Fresh liquid enters each tank of our wet bench through the floor and has to rise evenly between fifty upright wafers. Design the distributor, 48 a year.

The datum is the middle of the tank floor, x along the row of wafers. The wafers stand at 10 mm pitch, so the gaps, with one outside each end wafer, run from x = -250 to +250. The inlet is at x = -290, in a hole of up to 36 mm. A drain hole begins at x = 282. Two supports have their inner faces at y = ±62, and the carrier's underside is 40 mm above the floor. Flow is up to 60 l/min. The tank is polypropylene and holds caustic up to 85 °C, dilute acids or water. When the tank is drained, the part must drain too, down to the last few millimetres.

The part becomes an upturned trough that uses the tank's floor as its fourth wall. Polypropylene resists the liquids and can be welded down all round, save for a notch at the drain. The trough is routed from sheet, 590 by 60 by 25 mm, and ends 12 mm before the drain. It stays 15 mm below the carrier.

Two rows of 2 mm holes, 15 mm each side of the middle, put two jets under each of the 51 gaps. The 102 holes add up to 320 mm². The channel is 44 by 20 mm, 880 mm², so at 60 l/min the water moves along it at 1.1 m/s and, less the tenth that the notch takes, leaves the holes at 2.8 m/s. That difference keeps the far jets about as strong as the near ones.

The notch, 12 mm wide and 3 mm high, is in the lower edge of the end wall beside the drain, and the weld along the floor stops at each side of it. It empties the trough with the tank, down to the last 3 mm in about 50 s. One more 2 mm hole low in that wall would be too small: the trough holds half a litre, which would take about 13 minutes to run out, and the weld could close the hole. The notch's 36 mm² beside the jets' 320 are what takes a tenth of the flow.

The part in FreeCAD (millimetres):

```python
"""Sparger. Welded over the inlet, it sends two even jets up every gap between the wafers. Drawn upside down: its top lies on z = 0, the tank's floor on z = 25."""

import FreeCAD as App
import Part
from FreeCAD import Vector

WAFER_COUNT = 50
WAFER_PITCH = 10
WAFER_GAPS = [(k - WAFER_COUNT / 2) * WAFER_PITCH for k in range(WAFER_COUNT + 1)]
SPARGER_X, SPARGER_W, SPARGER_H, SPARGER_WALL, SPARGER_ROOF, SPARGER_ROW, SPARGER_HOLE = (-320, 270), 60, 25, 8, 5, 15, 2
NOTCH_W, NOTCH_H = 12, 3  # the weld along the floor stops at each side of it
SIDES = (-1, 1)


def block(x0, x1, y0, y1, z0, z1, r=0):
    """Solid: a box between its faces, its upright edges rounded."""
    box = Part.makeBox(x1 - x0, y1 - y0, z1 - z0, Vector(x0, y0, z0))
    if r:
        upright = [e for e in box.Edges if abs(e.CenterOfMass.z - (z0 + z1) / 2) < 1e-6]
        box = box.makeFillet(r, upright)
    return box


def holes(d, points, depth):
    """Solids: round holes up from z = 0."""
    return [Part.makeCylinder(d / 2, depth + 2, Vector(x, y, -1)) for x, y in points]


half = SPARGER_W / 2
sparger = block(*SPARGER_X, -half, half, 0, SPARGER_H, 10 + SPARGER_WALL)
trough = block(SPARGER_X[0] + SPARGER_WALL, SPARGER_X[1] - SPARGER_WALL, SPARGER_WALL - half, half - SPARGER_WALL, SPARGER_ROOF, SPARGER_H, 10)
sparger = sparger.cut(trough)
sparger = sparger.cut(holes(SPARGER_HOLE, [(x, s * SPARGER_ROW) for x in WAFER_GAPS for s in SIDES], SPARGER_ROOF))
# a notch at the floor drains the trough
notch = block(SPARGER_X[1] - SPARGER_WALL, SPARGER_X[1], -NOTCH_W / 2, NOTCH_W / 2, SPARGER_H - NOTCH_H, SPARGER_H)
sparger = sparger.cut(notch)

result = sparger
Part.show(result)
```
